Frame of an indoor ball screw actuator, 530 mm long, 1,500 a year; x runs from its motor end, z from its underside. At z 7.5 it seats a rail 42 wide (x 225–500, M4 every 40 from 250, y ±11.5), a support 42 wide (x 146–222, M4 at 165, 191, y ±16, 4 mm dowel at 178) and one 62 wide (x 502–530, M4 at 508, dowels at 524, y ±25), either support taking 3,300 N along x at z 41. It also clears a 40 square motor (x 22–146, centre z 41) and a 79 wide carriage with wings above z 48, and takes the machine's M6 screws (y ±39, every 50, 155–505; 6 mm dowels at 180, 480), end covers (M3 at y ±40, z 10; ±44, z 39), four M12 connectors in the +y side (x 35–110, z 26.25) and, at z 11.5, movable sensors on M3 nuts. Its floor under the motor takes two protective earth screws (M4 at x 128, y ±26) and a cable clip (M3 at x 47, y −23.5); the sensors' leads run in the −y side at z 32 and come in at the motor end.

The piece is long, has one section nearly throughout and needs slots for movable nuts, so it is extruded in 6063-T6 and anodised. Anodising insulates, and the protective earth runs through this piece, so it is anodised before it is machined: the seats of the earth screws, rail and supports are then bare metal. Under the connectors' plate, where nothing is milled, the coating must be ground off. The walls stop at z 44, 4 mm under the carriage's wings, and stand 82 mm apart inside, which leaves the 79 mm carriage 1.5 mm a side.

Extrusion isn't true enough for a guide, so 0.5 mm of stock is milled off the seat. A shoulder 1.5 mm high at y +21 is cut in the same clamping; rail and narrow support are pushed against it, and 0.2 mm of play stays on the other side. The 4 mm dowels sit 6 mm deep and take the crash load along x.

The floor drops to 5.5 mm under the motor for cables. A window 96 × 21 mm lets the connectors through, and M4 T-slots above and below its middle hold their plate. The underside's threads stand in the thick feet, 8 mm deep.

The model, in CadQuery:

```python
"""Base."""

from math import radians, tan
import cadquery as cq

PITCH = {2: 0.4, 2.5: 0.45, 3: 0.5, 4: 0.7, 5: 0.8, 6: 1.0}
DRILL_POINT = 140
STOCK = 0.5  # left on extruded faces that are milled
LENGTH = 530
WIDTH = 100
SKIRT_Z, SKIRT_R = 2, 3
KNEE_Z, KNEE_R = 41, 10
ROOF_Z = 68
ROOF_Y = 31
WALL_TOP_Z, WALL_TOP_Y, WALL_Y = 44, 44, 41
SOLE_Y = 46
LEDGE_Y, LEDGE_Z = 33, 13.5
SEAT_Z, SEAT_PLAY = 7.5, 0.2  # the rail and the fixed support lie against the datum shoulder on +Y
SHOULDER_Y, SHOULDER_Z = 24, 9
POCKET_W, POCKET_R, BAY_Z = 63, 11, 5.5
POCKETS = [(0, 140, BAY_Z), (LENGTH, 40, SEAT_Z)]  # the motor bay's floor and the free support's seat: end, length, floor
M4_SLOT = (5, 1.8, 7.4, 6.3)  # T-slot for ISO 4032 M4 nuts or leads: mouth, lip, width, depth
M3_SLOT = (3.3, 1.5, 5.8, 5.7)  # T-slot for square M3 nuts
UPPER_SLOT_Z, MIDDLE_SLOT_Z, LOW_SLOT_Z = 32, 20.5, 11.5
NOTCH_L, NOTCH_W, NOTCH_Y, NOTCH_T = 8.5, 7, 42.5, 4  # lead ways through the wall behind the upper slots' lips
MOUNT_Y, MOUNT_PITCH, MOUNT_END, MOUNT_COUNT = 39, 50, 25, 8
MOUNT_XS = [LENGTH - MOUNT_END - k * MOUNT_PITCH for k in range(MOUNT_COUNT)]
MOUNT_HOLES = [(x, s * MOUNT_Y) for s in (-1, 1) for x in MOUNT_XS]
MOUNT_DOWELS = [(x, s * MOUNT_Y) for x in (MOUNT_XS[0] - MOUNT_PITCH / 2, MOUNT_XS[-1] + MOUNT_PITCH / 2) for s in (-1, 1)]
MOUNT_TAP = (6, 8, 10.5)  # size, depth of thread, depth drilled
MOUNT_REAM = (6, 6, 6.1)  # size, depth reamed, depth drilled
REAM_STOCK = 0.2
END_SCREWS = [(s * y, z) for y, z in ((40, 10), (44, 39)) for s in (-1, 1)]
END_TAP = (3, 9, 11)
RAIL_X = 225
RAIL_L = 275
RAIL_W = 42
RAIL_END = 25
RAIL_PITCH = 40
RAIL_ROWS = 23
RAIL_HOLES = [(x, s * RAIL_ROWS / 2) for s in (-1, 1) for x in range(RAIL_END, RAIL_L, RAIL_PITCH)]
MOTOR_X = 146
ENCODER_X = 35
FIXED_SCREWS = [(x, s * 16) for x in (19, 45) for s in (-1, 1)]
FIXED_DOWELS = [(32, 0)]
FREE_L = 18
FREE_X = LENGTH - FREE_L
FREE_SCREWS = [(-4, s * 25) for s in (-1, 1)]
FREE_DOWELS = [(12, s * 25) for s in (-1, 1)]
DOWEL_D = 4
DOWEL_SUNK = 6
DOWEL_PRESS = 0.02
DOWEL_VENT_D = 2.5
SUPPORT_SCREWS = [(MOTOR_X + x, y) for x, y in FIXED_SCREWS] + [(FREE_X + x, y) for x, y in FREE_SCREWS]
SEAT_HOLES = SUPPORT_SCREWS + [(RAIL_X + x, y) for x, y in RAIL_HOLES]
SUPPORT_DOWELS = [(MOTOR_X + x, y) for x, y in FIXED_DOWELS] + [(FREE_X + x, y) for x, y in FREE_DOWELS]
EDGE = 0.3
INLETS = {"encoder": (8, 45), "sensor": (12, 45), "brake": (2, 0), "power": (4, 90)}  # poles, and the angle of the key
INLET_FIRST_X, INLET_PITCH, INLET_Z = ENCODER_X, 25, (UPPER_SLOT_Z + MIDDLE_SLOT_Z) / 2
WINDOW_H, WINDOW_SPAN = 21, INLET_PITCH * (len(INLETS) - 1)
BRACKET_X = INLET_FIRST_X + WINDOW_SPAN / 2
CLIP_X = 47
CLIP_Y = -16
CLIP_REACH = 7.5
CLIP_HOLE = (CLIP_X, CLIP_Y - CLIP_REACH)
EARTH_X = 128
EARTH_Y = 26
EARTH_HOLES = [(EARTH_X, s * EARTH_Y) for s in (1, -1)]  # the incoming earth, and the motor's
BAY_HOLES = [(3, [CLIP_HOLE]), (4, EARTH_HOLES)]


def rounded(corners):
    """A sketch from corners (u, v, radius)."""
    sketch = cq.Sketch().polygon([c[:2] for c in corners + corners[:1]])
    for radius in sorted({c[2] for c in corners} - {0}):
        places = [cq.Vector(u, v, 0) for u, v, r in corners if r == radius]
        sketch = (
            sketch.reset()
            .vertices()
            .filter(lambda vertex: any((vertex.Center() - p).Length < 1e-4 for p in places))
            .fillet(radius)
        )
    return sketch.reset()


def both_sides(half):
    return half + [(-u, v, r) for u, v, r in reversed(half)]


def slope_y(z):
    """Half the outline's width on its slanted shoulder."""
    return WIDTH / 2 + (ROOF_Y - WIDTH / 2) * (z - KNEE_Z) / (ROOF_Z - KNEE_Z)


def t_slot(mouth, lip, width, depth):
    """Corners (across, into the wall, radius) of a T-slot."""
    return both_sides([(-mouth / 2, 0, 0.4), (-mouth / 2, lip, 0.4), (-width / 2, lip, 0.1), (-width / 2, depth, 0.4)])


def rod(d, depth):
    """A cylinder down from the origin."""
    return cq.Workplane("XY").circle(d / 2).extrude(-depth)


def turned(points):
    """A solid turned about Z from points (radius, z)."""
    return cq.Workplane("XZ").polyline(points).close().revolve(360, (0, 0), (0, 1))


def drilled(d, depth):
    """A blind hole with its drill point, down from the origin."""
    tip = depth + d / 2 / tan(radians(DRILL_POINT / 2))
    return turned([(0, 0), (d / 2, 0), (d / 2, -depth), (0, -tip)])


def tapped(size, thread, depth):
    return drilled(size - PITCH[size], depth).union(rod(size, thread))


def reamed(size, seat, depth):
    return drilled(size - REAM_STOCK, depth).union(rod(size, seat))


def bored(d, depth, lead_in):
    """A flat-bottomed seat with a lead-in."""
    return turned([(0, 0), (d / 2 + lead_in, 0), (d / 2, -lead_in), (d / 2, -depth), (0, -depth)])


def facing(way, x=0, y=0, z=0):
    """A place whose Z points that way."""
    turn = {"+X": (0, 90, 0), "-X": (0, -90, 0), "+Z": (0, 0, 0), "-Z": (180, 0, 0)}
    return cq.Location((x, y, z), turn[way])


def at(places, tool):
    """The tool at each of the places."""
    return cq.Workplane("XY").pushPoints(places).eachpoint(lambda place: tool.val().moved(place), True)


def base_section():
    """The base as extruded, with stock on its sole and rail seat."""
    slots = [(WIDTH / 2 - deep, z + across, r)
             for z, slot in ((LOW_SLOT_Z, M3_SLOT), (MIDDLE_SLOT_Z, M4_SLOT), (UPPER_SLOT_Z, M4_SLOT))
             for across, deep, r in t_slot(*slot)]
    floor, seat_y = SEAT_Z + STOCK, RAIL_W / 2 - STOCK
    return rounded(both_sides([
        (SOLE_Y, -STOCK, 0.4), (SOLE_Y, SKIRT_Z, 0.5), (WIDTH / 2, SKIRT_Z, SKIRT_R), *slots, (WIDTH / 2, KNEE_Z, KNEE_R),
        (slope_y(WALL_TOP_Z), WALL_TOP_Z, 0.5), (WALL_TOP_Y, WALL_TOP_Z, 0.5), (WALL_Y, KNEE_Z, 1), (WALL_Y, LEDGE_Z, 1),
        (LEDGE_Y, LEDGE_Z, 1), (LEDGE_Y, floor, 1), (SHOULDER_Y, floor, 0.4), (SHOULDER_Y, SHOULDER_Z, 0.4),
        (seat_y, SHOULDER_Z, 0.4), (seat_y, floor, 0.4)]))


base = cq.Workplane("YZ").placeSketch(base_section()).extrude(LENGTH)
base = base.cut(
    cq.Workplane("XY", origin=(0, 0, -STOCK)).box(LENGTH, WIDTH, STOCK, centered=(False, True, False))
)
base = base.cut(
    cq.Workplane("XY", origin=(0, -RAIL_W / 2 - SEAT_PLAY, SEAT_Z))
    .box(LENGTH, RAIL_W + SEAT_PLAY, LEDGE_Z - SEAT_Z, centered=False)
)
for end, length, floor in POCKETS:
    base = base.cut(
        cq.Workplane("XY", origin=(end, 0, floor))
        .box(2 * length, POCKET_W, LEDGE_Z - floor, centered=(True, True, False))
        .edges("|Z").fillet(POCKET_R)
    )
for y in (-NOTCH_Y, NOTCH_Y):
    base = base.cut(
        cq.Workplane("XZ", origin=(0, y, 0))
        .pushPoints([(x, z) for x in (0, LENGTH) for z in (MIDDLE_SLOT_Z, UPPER_SLOT_Z)])
        .slot2D(2 * NOTCH_L, NOTCH_W)
        .extrude(NOTCH_T / 2, both=True)
    )
base = base.cut(
    cq.Workplane("XZ", origin=(BRACKET_X, WIDTH / 2, INLET_Z))
    .slot2D(WINDOW_SPAN + WINDOW_H, WINDOW_H)
    .extrude(WIDTH / 2 - WALL_Y)
)
for size, places in [(4, SEAT_HOLES), *BAY_HOLES]:
    base = base.cut(cq.Workplane("XY").pushPoints(places).circle(size / 2).extrude(SEAT_Z))

dowel_hole = bored(DOWEL_D - DOWEL_PRESS, DOWEL_SUNK, EDGE).union(rod(DOWEL_VENT_D, SEAT_Z))
base = base.cut(at([facing("+Z", x, y, SEAT_Z) for x, y in SUPPORT_DOWELS], dowel_hole))
base = base.cut(at([facing("-Z", x, y) for x, y in MOUNT_HOLES], tapped(*MOUNT_TAP)))
base = base.cut(at([facing("-Z", x, y) for x, y in MOUNT_DOWELS], reamed(*MOUNT_REAM)))
base = base.cut(
    at([facing(way, x, y, z) for way, x in (("-X", 0), ("+X", LENGTH)) for y, z in END_SCREWS], tapped(*END_TAP))
)

result = base
```
